- 400 a year, for a small indoor robot car.
- It ties two upright neck plates to the tongue of the deck above, and carries a line-sensor board below.
- Datum: axis of the front tongue screw on the centre plane; x rearward.
- Neck plates: inner faces at y ±8, 2 thick. Each has a slot 2.2 high from x −9.3 to 18.2, and an open notch ahead of it from x −17.2. Two nibs on the slot's lower edge, at x −5.3 and 14.2, stand 0.24 into it and press the tab up against its top.
- Tongue: its underside is 4 above the slots' top. M3 screws, with nylon washers under their heads, come down through it at x 0 and 9, and must find their thread here.
- Sensor board: two M3 spacers, 4.7 across flats, hang at x −13, y ±10, with screws from above.
- Load: the two screws' clamping force, and knocks on the sensor board.

The sensor board's spacers hang at y ±10, in line with the plates' outer faces, so the floor has to reach through the neck. Its tabs are 35 long and extend to y ±13.5, which leaves 1.8 mm outside the 3.4 holes. Between the plates it is 15.8 wide, 0.1 clear each side, and it runs 2.2 past the tabs at both ends.

It is 2 mm 6061-T6, laser-cut and anodised. That thickness would give an M3 thread only four turns. Two 4.2 holes therefore take press-in threaded standoffs 6 long: 2 in the plate and 4 up to the tongue. The standoffs then meet the tongue metal on metal, and the screws don't bend the floor. The nylon washers under the screws' heads can still creep, which costs some of the clamping force. These two holes are drilled, since a press-in standoff needs a close, round hole.

The part in build123d (millimetres):

```python
"""Neck floor. The brief's datum, the front tongue screw, lies at x = -98.5 here; z = 0 is the floor's underside."""

from build123d import *

PLATE = 2
PLAY = 0.2  # between the neck plates, both sides together
M3_CLEAR = 3.4
SIDES = (-1, 1)  # left, right
NECK_BOLTS = [(-98.5, 0), (-89.5, 0)]
POST = 16
NECK_HALF = POST / 2
CLINCH_D = 4.2
FLOOR_TAB = (-115.5, -80.5)
FLOOR_HALF = 13.5
FLOOR_END = 2.2
LINE_POSTS = [(-111.5, 10 * s) for s in SIDES]


def both_sides(half):
    """The corners of an outline that is symmetric about y = 0."""
    return half + [(x, -y, *r) for x, y, *r in reversed(half) if y]


def outline(corners):
    """A sketch through corners (x, y) or (x, y, radius)."""
    with BuildSketch() as sketch:
        Polygon(*[c[:2] for c in corners], align=None)
        for x, y, *radius in corners:
            if radius:
                fillet(sketch.vertices().sort_by_distance((x, y, 0))[0], radius[0])
    return sketch.sketch


def drilled(corners, *holes):
    """That outline, less holes (diameter, places)."""
    with BuildSketch() as sketch:
        add(outline(corners))
        for d, places in holes:
            with Locations(*places):
                Circle(d / 2, mode=Mode.SUBTRACT)
    return sketch.sketch


def tabbed(tab, end, inner, half):
    """Corners of a plate that lies between the neck plates, with a tab through each."""
    return both_sides([(tab[0] - end, inner, 1), (tab[0], inner), (tab[0], half, 1), (tab[1], half, 1), (tab[1], inner), (tab[1] + end, inner, 1)])


def floor_sketch():
    return drilled(tabbed(FLOOR_TAB, FLOOR_END, NECK_HALF - PLAY / 2, FLOOR_HALF), (M3_CLEAR, LINE_POSTS))


with BuildPart() as part:
    extrude(floor_sketch(), PLATE, dir=(0, 0, 1))
    with Locations(*NECK_BOLTS):
        Hole(CLINCH_D / 2)

result = part.part
```
